The carrier's front bumper is a U-shaped steel skirt that slides back 12 mm when it hits something. Your part is its lid. Datum: the skirt's front face and the centreline.

The lid fits inside the skirt's wall. The wall's inner face is 3.04 mm back at the front and at ±391.96 mm at the sides, with 66.96 mm radii between. Nothing may rise above the wall's top edge, since a scanner looks out just over it. The scanner's round hood hangs 2 mm above that edge. It is 88 mm across at the bottom, and its centre is 84.5 mm back, or 72.5 mm when the skirt is pushed home. Don't leave metal under it.

A steel plate stands 104 mm back. The lid's rear edge has to meet it at the end of the stroke, with up to 250 N. Indoors, painted; 60 a year.

A flat sheet does this, laser-cut from 1.9 mm S235 and welded inside the wall with its upper face level with the wall's edge. It follows the wall's inner outline, 783.9 mm wide with 67 mm front corners, and ties the two ends of the U together.

The rear edge lies 92 mm behind the skirt's front: 104 less the 12 mm stroke. So the lid itself is the end stop, and 250 N along its edge is a trivial load.

A notch 115 mm wide, open to the rear, keeps the metal clear of the scanner's hood. It starts 25 mm back. With the skirt pushed home the hood's front is at 28.5 mm, so 3.5 mm remain, with 13.5 mm at each side. In front of the notch a 22 mm strip still joins both halves. The notch's corners have 8 mm radii.

CAD program (build123d, mm):

```python
"""Skirt top."""

from build123d import *

WIDTH = 800
SKIN = 1.9
SHEET = 3.04
NOSE_R = 75
NOTCH_W = 115
SKIRT_DEPTH = 92
SKIRT_NOTCH_Y = 25
SKIRT_INSET = 5


def bow(inset, depth, start=0):
    """A plan whose sides are set in from the full WIDTH and whose front edge lies at start: square behind, round at both front corners."""
    with BuildSketch() as plan:
        with Locations((0, start)):
            Rectangle(WIDTH - 2 * inset, depth - start, align=(Align.CENTER, Align.MIN))
        fillet(plan.vertices().group_by(Axis.Y)[0], NOSE_R - inset)
    return plan.sketch


with BuildPart() as top:
    with BuildSketch():
        add(bow(SKIRT_INSET + SHEET, SKIRT_DEPTH, SHEET))
        with Locations((0, SKIRT_NOTCH_Y)):
            RectangleRounded(NOTCH_W, 2 * SKIRT_DEPTH, 8, align=(Align.CENTER, Align.MIN), mode=Mode.SUBTRACT)
    extrude(amount=SKIN)

result = top.part
```
